A see-through lid protects the controls of a robotic mower from rain. Datum: its hinge axis, which runs across the mower; distances are behind, beside or below it.

- Hinge: 4 mm pins in two pairs of lugs; each pair leaves a slot from 22.3 to 29.4 beside the midline. A wall in each slot, 5 behind the axis, its top 10 below, can stop the open lid.
- It shuts on a surface 17 below the axis, level to 14 behind, then falling at 6°.
- It must cover a dial 58 across, 62 behind, top 3 above the axis, and a panel from 103 to 194 behind, 112 wide, 25 below.
- A stop key, 45 wide, its top 20 above the axis, stands free between the hinge slots back to 14 behind.
- At 149 behind, 44 each side, lie a steel washer and a magnetic switch, for two 12 × 4 magnets.
- It must stay open by itself.
- A type label, 40 long, 60 wide at the hinge end and 74 at the other, goes on top.
- 30,000 a year.

Dial and display should be visible with the lid shut, and it will be knocked by branches and hands. Smoked polycarbonate is clear enough and tough; one moulding gives the curved shape.

The top is part of a sphere of 520 radius, so rain runs off, with a 5 mm rounded edge and 2.5 walls. The front is cut out round the stop key, which leaves two solid arms about 4 thick for the hinge slots. Ribs carry the arms back into the roof.

The cut-out ends 25 behind the axis and has no wall at its back. Rain that falls into the gap of 11 behind the stop key runs down the slope and under the lid. A wall there would only dam the water, which would seep under its foot. So the lid alone doesn't keep the controls dry: dial and panel must have seals of their own. Their designer is asked for an O-ring 14 × 1.5 round the dial's shaft, a window glued in over the display, and rubber keys that press against the panel from below.

Each arm has a heel ahead of the hinge. It lands on the wall in the slot at 100°, past upright, so the lid's own weight keeps it open.

Two tubes hang from the roof and hold the magnets 0.3 above the panel; the magnets are glued in, as their seats are 0.1 wider. One holds the lid shut on the washer, the other works the switch. A recess 0.4 deep takes the label. It lies 162 to 202 behind the axis. At 47 to 87, over the dial, it would hide all of it but the front 14, next to its pointer, and the last 4. The display's window ends 158 behind the axis, so dial and display both show from above; the label covers only the keys, which are pressed with the lid open. Side pins in the mould core the 4.25 hinge holes.

The part in build123d (millimetres):

```python
"""Flap: the lid. x runs back and z up; the hinge axis lies at x = -52, z = 249."""

import math
from build123d import *

DRAFT = 0.7  # degrees, on the ribs and the notch
MAGNET_D = 12
MAGNET_H = 4
MAGNET_TUBE = 16
CONSOLE_Z, CONSOLE_BREAK, CONSOLE_SLOPE = 232, -38, 0.105  # level ahead of the break, falling behind it
PANEL_Z = 224
FLAP_FOOT = ((-100, 29, 14), (-46, 29, 20), (-22, 54, 60), (70, 78, 330), (174, 81, 16), (187, 0, 380))
FLAP_HEAD = ((-100, 26.5, 14), (-42, 26.5, 20), (-12, 39, 60), (70, 59, 330), (143, 60, 14), (151, 0, 330))
FLAP_LEVELS, FLAP_CREST, FLAP_R, FLAP_EDGE, FLAP_WALL, FLAP_NOTCH = (200, 275), (18, 265.5), 520, 5, 2.5, (-27, 23.2)
HINGE = (-52, 249)
HINGE_PIN = (4, 16)
FLAP_OPEN = 100
HEEL, FLAP_RIB_Y = (14, 5), 25.3  # the heel's reach ahead of the hinge and under it
CATCH_AT = (97, 44)
CATCH_GAP = 0.3
LABEL_PLAN, LABEL_DEPTH = ((110, 30, 4), (150, 37, 4)), 0.4  # behind the display, so that dial and display show
CUTTER_X = -125
MODULE = 2.5
PINION_TEETH = 25
SLEEVE_TEETH = 83
DIAL_X = CUTTER_X + MODULE * (PINION_TEETH + SLEEVE_TEETH) / 2


def tan(degrees):
    return math.tan(math.radians(degrees))


def both_sides(points, shift=0):
    return list(dict.fromkeys((x + shift, side * y) for x, y in points for side in (-1, 1)))


def outline(plan, z=0, grow=0):
    """A plan's outline at height z, both halves, moved outward by grow."""
    ring = [*plan, *((x, -y, r) for x, y, r in reversed(plan) if y)]
    arcs = []
    for before, (x, y, radius), after in zip(ring[-1:] + ring[:-1], ring, ring[1:] + ring[:1]):
        m, n = Vector(before[1] - y, x - before[0]).normalized(), Vector(y - after[1], after[0] - x).normalized()
        side = 1 if m.cross(n).Z < 0 else -1
        radius = side * max(radius + side * grow, 0.4)
        centre = Vector(x, y, z) + (m + n) * (grow - radius) / (1 + m.dot(n))
        arcs.append([centre + way * radius for way in (m, (m + n).normalized(), n)])
    return Wire([edge for arc, following in zip(arcs, arcs[1:] + arcs[:1]) for edge in (Edge.make_three_point_arc(*arc), Edge.make_line(arc[2], following[0]))])


def block(plan, z0, z1, grow=0, draft=DRAFT):
    """A plan raised or sunk from z0 to z1, narrowing by its draft."""
    if not draft:
        return Solid.extrude(Face(outline(plan, z0, grow)), (0, 0, z1 - z0))
    return Solid.make_loft([outline(plan, z0, grow), outline(plan, z1, grow - abs(z1 - z0) * tan(draft))], ruled=True)


def peg(d, z0, z1, draft=0):
    """A round of diameter d at z0 that narrows by its draft toward z1."""
    plane = Plane((0, 0, z0), x_dir=(0.8, 0.6, 0), z_dir=(0, 0, z1 - z0))
    if not draft:
        return Solid.make_cylinder(d / 2, abs(z1 - z0), plane)
    return Solid.make_cone(d / 2, d / 2 - abs(z1 - z0) * tan(draft), abs(z1 - z0), plane)


def web(a, b, z0, z1, thickness=2.4, draft=DRAFT):
    """A rib from a to b that stands on z0."""
    a, b = Vector(a), Vector(b)
    along = (b - a).normalized()
    across = Vector(-along.Y, along.X)
    ends = [Wire.make_polygon([p + across * side * (thickness / 2 - lean) + along * way * lean + Vector(0, 0, z) for p, way, side in ((a, 1, 1), (b, -1, 1), (b, -1, -1), (a, 1, -1))])
            for z, lean in ((z0, 0), (z1, abs(z1 - z0) * tan(draft)))]
    return Solid.make_loft(ends, ruled=True)


def across(*runs, y0=-260, y1=260):
    """A side profile carried across the mower. Each run of x, z points is one curve; straight lines join the runs."""
    runs = [[Vector(x, y0, z) for x, z in run] for run in runs]
    edges = []
    for run, following in zip(runs, runs[1:] + runs[:1]):
        if len(run) > 1:
            edges.append(Edge.make_spline(run) if len(run) > 2 else Edge.make_line(*run))
        if (run[-1] - following[0]).length > 0.01:
            edges.append(Edge.make_line(run[-1], following[0]))
    return Solid.extrude(Face(Wire(edges)), (0, y1 - y0, 0))


def wedge(*points, y0=-260, y1=260):
    return across(*([p] for p in points), y0=y0, y1=y1)


def at(places, shape):
    return [shape.moved(place if isinstance(place, Location) else Location(place)) for place in places]


def magnet_pocket(foot, roof):
    """A magnet's seat, and the core of the tube above it."""
    return peg(MAGNET_D + 0.1, foot - 1, foot + MAGNET_H) + peg(MAGNET_D - 0.6, foot, roof, 0.55)


def console_z(x):
    return CONSOLE_Z - max(x - CONSOLE_BREAK, 0) * CONSOLE_SLOPE


def hinge_place(side, y):
    return Location(Plane((HINGE[0], side * y, HINGE[1]), x_dir=(1, 0, 0), z_dir=(0, side, 0)))


def flap_crown(depth=0):
    return Solid.make_sphere(FLAP_R - depth, Plane((FLAP_CREST[0], 0, FLAP_CREST[1] - FLAP_R), x_dir=(0, 0, -1), z_dir=(0, 1, 0)))


def flap_body(depth=0):
    """Leaning sides under a crowned top, depth under the surface."""
    sides = Solid.make_loft([outline(plan, z - depth, -depth) for plan, z in zip((FLAP_FOOT, FLAP_HEAD), FLAP_LEVELS)], ruled=True)
    body = (sides & flap_crown(depth)).solid()
    return body.fillet(FLAP_EDGE - depth, body.faces().filter_by(GeomType.SPHERE).edges())


def flap_foot():
    """The flap's lower edge, from the heel back. The heel is cut away so that the open flap rests past upright."""
    x, z, past = HINGE[0], HINGE[1] - HEEL[1], FLAP_OPEN - 90
    knee = HEEL[1] * tan(past / 2)
    return [(x - HEEL[0], z + (HEEL[0] - knee) * tan(past)), (x - knee, z), (x + 9, z), (x + 12, CONSOLE_Z), (CONSOLE_BREAK, CONSOLE_Z), (260, console_z(260))]


def flap_notch():
    """Room for the stop key and the hinge lugs."""
    x, y = FLAP_NOTCH
    return block(((HINGE[0] - 20, y, 4), (x, y, 4)), CONSOLE_Z - 6, FLAP_CREST[1] + 2, 0.4)


x, z = HINGE
ribs = [web((x, y), (60, y), FLAP_CREST[1], z - HEEL[1], 2.4) & wedge((x, 230), (x + 30, z - HEEL[1] + 0.5), (DIAL_X, FLAP_CREST[1]), (x, FLAP_CREST[1])) for y in (-FLAP_RIB_Y, FLAP_RIB_Y)]
catches, foot = both_sides([CATCH_AT]), PANEL_Z + CATCH_GAP
tubes = at(catches, peg(MAGNET_TUBE - 0.6, foot, FLAP_CREST[1], -0.55))
with BuildPart() as flap:
    add(flap_body())
    add(flap_body(FLAP_WALL) - wedge((-120, 180), (x + 11, 180), (x + 13, 280), (-120, 280)) - ribs - tubes, mode=Mode.SUBTRACT)
    add([pocket & flap_crown(FLAP_WALL) for pocket in at(catches, magnet_pocket(foot, FLAP_CREST[1]))], mode=Mode.SUBTRACT)
    add(block(LABEL_PLAN, FLAP_CREST[1] - 20, FLAP_CREST[1] + 1, draft=-3) - flap_crown(LABEL_DEPTH), mode=Mode.SUBTRACT)  # the recess for the type label
    add(wedge(*flap_foot(), (260, 180), (-120, 180), (-120, 280), (x - 2, 280), (x - 8, z + 9.5), (x - HEEL[0] + 0.3, z + 1)), mode=Mode.SUBTRACT)
    add(flap_notch(), mode=Mode.SUBTRACT)
    with Locations(hinge_place(-1, 0)):
        add(peg(HINGE_PIN[0] + 0.25, -40, 40), mode=Mode.SUBTRACT)

result = flap.part
```
